Six push buttons on the side of a robot each release one of its brakes. If somebody leans on one, a heavy arm sinks. Design a guard that lets a finger in on purpose and keeps hands, hips and hoses out.

The datum is the middle of the group, on the panel's face. The buttons stand in two columns 28 mm apart and three rows 24 mm apart. Their caps are 10.6 mm across and end 24 mm above the panel. Each has a nut 18 mm across flats and 6 high. The steel panel has two M4 threads, 57 mm above and below the middle.

The place is a workshop with dust and oil mist, 5 to 45 °C. 3,000 a year, and it should cost little.

The guard is a hood over all six buttons with one finger hole for each. Its top is 30 mm above the panel, so the caps end 6 mm below it and a hose that lies across can't press them. The depth is there for somebody who leans: the holes are 18 mm wide at the mouth, so under a hood of 26 mm, with the caps 2 mm down, anything rounded to a radius below 21 mm, such as a knuckle or an elbow, reaches a cap, and soft flesh can sink in as far. With the caps 6 mm down, only radii below 10 mm reach them, as a fingertip does, and flesh would have to bulge into the hole as tightly. Holes of 17 mm admit a fingertip round a 10.6 mm cap, and widen slightly outward. The hood hides the panel round the buttons, and with nothing on it to tell which hole is for which axis, the wrong brake may be released. So the figures 1 to 6, 5 mm high, stand on the top beside their holes, in the 10 mm between the columns. They are at least 3 mm apart, so that no pair reads as one number, and raised by 0.5 mm, which takes only engraving in the mould. They run row by row from 1 at the top left to 6 at the bottom right, and the designer of the board behind the buttons is asked to connect the brakes in that order. The hood also fits upside down, and each figure would then name the wrong brake, so whoever screws it on must see that the figures stand upright, with the 1 at the top left.

At 3,000 a year a mould pays, and ABS is tough and cheap enough for a 2.5 mm wall. The outline is 84 × 132 mm with round ends, and the sides lean inward, which frees the part from the mould and lets hoses slide off.

The two M4 screws sit in pockets open to the rim, with 4 mm of solid plastic under their heads. So the heads stay inside the outline, and a screwdriver reaches them from the front. Their holes are drilled after moulding.

The part in CadQuery (millimetres):

```python
"""Button guard. The helpers also serve other covers: the gaskets, posts, flanges and cable guides in them play no part here."""

import math
import cadquery as cq

CLEAR = {3: 3.4, 4: 4.5, 5: 5.5, 6: 6.6, 8: 9, 10: 11, 12: 13.5, 16: 17.5, 20: 22}
HEAD = {3: 5.5, 4: 7, 5: 8.5, 6: 10, 8: 13, 10: 16, 12: 18, 16: 24, 20: 30}
COVER_SEAT = 7
BUTTONS, FINGER_HOLE = [(x, y) for y in (24, 0, -24) for x in (-14, 14)], 17
GUARD, GUARD_CROWN = [(0, -24, 42), (0, 24, 42)], [(0, 0, 0), (20, 1.5, 0), (27, 6, 0), (30, 14, 0)]  # the caps end 6 mm below the top, out of reach of a knuckle
# The figures 1 to 6 are made of bars: width, height, and the bar's middle to the right of and above the figure's
FIGURE_X, FIGURE_RAISED = 3, 0.5
TOP_BAR, MIDDLE_BAR, FOOT_BAR = [(3, 0.8, 0, v) for v in (2.1, 0, -2.1)]
LEFT_BAR, CENTRE_BAR, RIGHT_BAR = [(0.8, 5, u, 0) for u in (-1.1, 0, 1.1)]
(UPPER_LEFT, LOWER_LEFT), (UPPER_RIGHT, LOWER_RIGHT) = [[(0.8, 2.9, u, v) for v in (1.05, -1.05)] for u in (-1.1, 1.1)]
FIGURES = [[CENTRE_BAR], [TOP_BAR, UPPER_RIGHT, MIDDLE_BAR, LOWER_LEFT, FOOT_BAR], [TOP_BAR, MIDDLE_BAR, FOOT_BAR, RIGHT_BAR],
           [UPPER_LEFT, MIDDLE_BAR, RIGHT_BAR], [TOP_BAR, UPPER_LEFT, MIDDLE_BAR, LOWER_RIGHT, FOOT_BAR], [TOP_BAR, LEFT_BAR, MIDDLE_BAR, LOWER_RIGHT, FOOT_BAR]]

GUARD_WALL = 2.5
SCREW_D, SCREW_Y, SCREW_SEAT = 4, 57, COVER_SEAT - 3


def crown(wall=0):
    """A cover's skin over a belt outline, or with wall the room under it."""
    top = GUARD_CROWN[-1][0]
    span, radius = GUARD[1][1] - GUARD[0][1], GUARD[0][2]
    body = cq.Workplane("XY")
    for high, inset, _ in GUARD_CROWN:
        level = high - wall * high / top - (1 if wall and not high else 0)
        d = 2 * (radius - inset - wall)
        body = body.copyWorkplane(cq.Workplane("XY", origin=(0, 0, level))).slot2D(span + d, d, 90)
    return body.loft(ruled=True)


def notches(wall=0):
    """From the rim to each screw's head."""
    r, top = HEAD[SCREW_D] / 2 + 0.6 + wall, 62
    # Each notch widens outwards, by 3 mm in radius over 20 mm
    c = -3 / 20
    s = math.sqrt(1 - c**2)
    notch = cq.Workplane("XY")
    for z, draft in ((-3 * wall, 0), (top, round(top / 39, 1))):
        near, far = r + draft, r + draft + 3
        notch = (
            notch.copyWorkplane(cq.Workplane("XY", origin=(0, SCREW_Y, SCREW_SEAT + z)))
            .moveTo(far * s, 20 + far * c)
            .lineTo(near * s, near * c)
            .threePointArc((0, -near), (-near * s, near * c))
            .lineTo(-far * s, 20 + far * c)
            .close()
        )
    notch = notch.loft(ruled=True)
    return notch.union(notch.rotate((0, 0, 0), (0, 0, 1), 180))


def finger_holes():
    top, r = GUARD_CROWN[-1][0], FINGER_HOLE / 2
    hole = cq.Solid.makeCone(r, r + 0.7, GUARD_WALL + 1)
    return (
        cq.Workplane("XY", origin=(0, 0, top - GUARD_WALL))
        .pushPoints(BUTTONS)
        .eachpoint(lambda loc: hole.moved(loc), True)
    )


skin = crown().cut(notches())
room = crown(GUARD_WALL).cut(notches(0.7 * GUARD_WALL))
screw_holes = (
    cq.Workplane("XY", origin=(0, 0, -1))
    .pushPoints([(0, -SCREW_Y), (0, SCREW_Y)])
    .circle(CLEAR[SCREW_D] / 2)
    .extrude(SCREW_SEAT + 1)
)
guard = skin.cut(room).cut(screw_holes)

# On the robot the hood's y points down, so the figures are turned half round here, and count from the last hole.
root = GUARD_CROWN[-1][0] - 1
for (x, y), bars in zip(BUTTONS[::-1], FIGURES):
    for w, h, u, v in bars:
        bar = cq.Workplane("XY", origin=(math.copysign(FIGURE_X, x) - u, y - v, root)).box(
            w, h, 1 + FIGURE_RAISED, centered=(True, True, False)
        )
        guard = guard.union(bar)

result = guard.cut(finger_holes())
```
